- Job: the lower deck of a camera quadcopter. It joins four arm roots and carries the electronics.
- Datum: hub centre, x to the side, y to the nose.
- Arms lie on one face along the diagonals. Their M3 screws are on 47.5 and 30.5 mm squares.
- The 30.5 mm screws run in broaching nuts that need 4.22 to 4.30 mm holes and 1.53 mm of depth.
- Standoffs, 5 mm in diameter with M3 threads, stand on the other face: on the 47.5 mm square and at (±13.5, 68.5), (±17, -35) and (±17, -66).
- Boards use M2 screws on 20 mm squares, at the centre and at (0, -50.5). The rear one is a hot transmitter, 30 mm square, that needs air from below.
- At full thrust each arm pushes inward with 650 N.
- Leads touch the edges; grass and damp are normal.
- 2,000 a year.

The plate has to be stiff in its own plane, light and flat, so I rout it from 3 mm woven carbon-epoxy sheet. That is deep enough for the nuts' 1.53 mm shanks.

Four round lobes, 6 mm in radius, surround the outer arm screws. A lobe is 12 mm wide less a 3.1 mm hole, so 650 N gives a mean of 650 / (8.9 × 3) = 24 MPa across it. The wall of the hole bears more: 650 / (3 × 2.7) = 80 MPa if the outer screw takes it all, with 0.3 mm of depth lost to the lead-in. Woven carbon-epoxy stands some 300 MPa there. The outer arm screws get close 3.1 mm holes to limit slip, and the nuts of the inner ones 4.25 mm; the six end standoffs get 3.2 mm.

Fore and aft the deck is 30 mm wide, the width of the transmitter. Ears of 3.5 mm radius carry the end standoffs and leave 1 mm round each. Under the transmitter, an 11 mm hole and eight 1.8 mm slots let air through. Eight slanted slots lie between hub and nose.

Inside corners of the outline are R2 for the cutter. The arm-side face has a 0.4 mm chamfer, and tumbling rounds the other edges for the leads.

The part in CadQuery (millimetres):

```python
"""Main plate, built with its arm side up; in flight that side is below."""

import math
import cadquery as cq

MAIN_T = 3
EDGE_BREAK = 0.4  # round the face that takes the screws; tumbling rounds the other edges, to spare leads
LEAD_IN = 0.3  # at the mouths of screw holes
INSIDE_R = 2  # smallest inside corner of an outline
M3_CLEAR = 3.2
M3_CLOSE = 3.1  # for the four outer arm screws
M2_CLEAR = 2.2
PRESS_NUT_HOLE = 4.25  # 4.22 to 4.30 for a KF2-M3 broaching nut
STACK_SQUARE = 30.5  # standard 30.5 x 30.5 M3 flight-controller stack
MINI_SQUARE = 20  # standard 20 x 20 M2 board
HUB_SQUARE = 47.5  # outer arm screws and hub standoffs; a 46 x 44 speed controller with R3 corners passes between them
CENTRE_HOLE = 8.5
LOBE_R = 6
WAIST_R = 17  # hollow of each side
SADDLE_R = 30  # hollow of front and rear
EAR_R = 3.5
NOSE_X, NOSE_Y = 13.5, 68.5
BAY_X, BAY_FRONT_Y, BAY_REAR_Y = 17, -35, -66  # a 30 x 30 video transmitter with R2 corners passes between these standoffs
MAIN_W = 30
MAIN_TAIL_Y = -73.5
MAIN_CORNER_R = 2
CHEVRON_L, CHEVRON_W, CHEVRON_ANGLE = 9.5, 3.2, 27
CHEVRON_X, CHEVRON_Y, CHEVRON_PITCH, CHEVRON_ROWS = 6.3, 32, 9.5, 4
BAY_Y = (BAY_FRONT_Y + BAY_REAR_Y) / 2
BAY_HOLE = 11
VENT_W = 1.8
VENT_RINGS = ((9.6, 13), (12.6, 18))  # distance from the bay's middle, length


def square(side, y=0):
    """The corners of a square hole pattern on the centre line."""
    return [(sx * side / 2, y + sy * side / 2) for sx, sy in ((1, 1), (-1, 1), (-1, -1), (1, -1))]


def polar(length, angle):
    return cq.Vector(length * math.cos(math.radians(angle)), length * math.sin(math.radians(angle)))


STACK_POINTS = square(STACK_SQUARE)
HUB_POINTS = square(HUB_SQUARE)
END_POINTS = [(side * x, y) for x, y in ((NOSE_X, NOSE_Y), (BAY_X, BAY_FRONT_Y), (BAY_X, BAY_REAR_Y)) for side in (1, -1)]
MINI_POINTS = square(MINI_SQUARE)
BAY_POINTS = square(MINI_SQUARE, BAY_Y)
CHEVRON_PLACES = [(side * CHEVRON_X, CHEVRON_Y + row * CHEVRON_PITCH, -side * CHEVRON_ANGLE) for side in (1, -1) for row in range(CHEVRON_ROWS)]


def inside_corners(body):
    """The upright edges at which the deck's sides meet the hub and the nose."""
    return body.edges("|Z").filter(
        lambda e: abs(abs(e.Center().x) - MAIN_W / 2) < 0.001 and e.Center().y > BAY_FRONT_Y + 2 * EAR_R
    )


def hub_outline():
    """Four round lobes, joined by a deep hollow on each side and a shallow one at front and rear."""
    lobe = cq.Vector(HUB_POINTS[0])
    waist = cq.Vector(LOBE_R * math.sqrt(2), 0) + polar(WAIST_R, 45)
    flank = lobe + polar(LOBE_R, -45)
    tip = lobe + polar(LOBE_R, 45)
    saddle = lobe + polar(LOBE_R, 180 - math.degrees(math.acos(lobe.x / (SADDLE_R + LOBE_R))))
    return (
        cq.Workplane("XY")
        .moveTo(waist.x, waist.y)
        .lineTo(flank.x, flank.y)
        .threePointArc((tip.x, tip.y), (saddle.x, saddle.y))
        .radiusArc((-saddle.x, saddle.y), SADDLE_R)
        .threePointArc((-tip.x, tip.y), (-flank.x, flank.y))
        .lineTo(-waist.x, waist.y)
        .radiusArc((-waist.x, -waist.y), WAIST_R)
        .lineTo(-flank.x, -flank.y)
        .threePointArc((-tip.x, -tip.y), (-saddle.x, -saddle.y))
        .radiusArc((saddle.x, -saddle.y), SADDLE_R)
        .threePointArc((tip.x, -tip.y), (flank.x, -flank.y))
        .lineTo(waist.x, -waist.y)
        .radiusArc((waist.x, waist.y), WAIST_R)
        .close()
    )


def main_blank():
    """A narrow deck through the hub, with an ear at each end standoff."""
    side = MAIN_W / 2
    root = EAR_R + INSIDE_R  # from an ear's middle to the end of its inside corner
    blank = (
        cq.Workplane("XY")
        .moveTo(0, MAIN_TAIL_Y)
        .lineTo(side - MAIN_CORNER_R, MAIN_TAIL_Y)
        .radiusArc((side, MAIN_TAIL_Y + MAIN_CORNER_R), -MAIN_CORNER_R)
        # the rear ear's inside corner starts where the tail's corner ends
        .radiusArc((BAY_X, BAY_REAR_Y - EAR_R), INSIDE_R)
        .threePointArc((BAY_X + EAR_R, BAY_REAR_Y), (BAY_X, BAY_REAR_Y + EAR_R))
        .radiusArc((side, BAY_REAR_Y + root), INSIDE_R)
        .lineTo(side, BAY_FRONT_Y - root)
        .radiusArc((BAY_X, BAY_FRONT_Y - EAR_R), INSIDE_R)
        .threePointArc((BAY_X + EAR_R, BAY_FRONT_Y), (BAY_X, BAY_FRONT_Y + EAR_R))
        .radiusArc((side, BAY_FRONT_Y + root), INSIDE_R)
        .lineTo(side, NOSE_Y)
        .lineTo(0, NOSE_Y)
        .close()
        .extrude(MAIN_T)
        .mirror("YZ", union=True)
        .moveTo(0, NOSE_Y)
        .slot2D(2 * NOSE_X + 2 * EAR_R, 2 * EAR_R)
        .extrude(MAIN_T)
        .union(hub_outline().extrude(MAIN_T))
    )
    return inside_corners(blank).fillet(INSIDE_R)


plate = (
    main_blank()
    .edges(">Z")
    .chamfer(EDGE_BREAK)
    .faces(">Z")
    .workplane(origin=(0, 0, MAIN_T))
    .pushPoints([(0, 0)])
    .hole(CENTRE_HOLE)
    .pushPoints(HUB_POINTS)
    .cskHole(M3_CLOSE, M3_CLOSE + 2 * LEAD_IN, 90)
    .pushPoints(END_POINTS)
    .cskHole(M3_CLEAR, M3_CLEAR + 2 * LEAD_IN, 90)
    .pushPoints(STACK_POINTS)
    .hole(PRESS_NUT_HOLE)
    .pushPoints(MINI_POINTS + BAY_POINTS)
    .hole(M2_CLEAR)
    .pushPoints([cq.Location((x, y, 0), (0, 0, 1), angle) for x, y, angle in CHEVRON_PLACES])
    .slot2D(CHEVRON_L, CHEVRON_W)
    .cutThruAll()
    .center(0, BAY_Y)
    .hole(BAY_HOLE)
)
for distance, length in VENT_RINGS:
    plate = plate.polarArray(distance, 0, 360, 4).slot2D(length, VENT_W, 90).cutThruAll()

result = plate
```
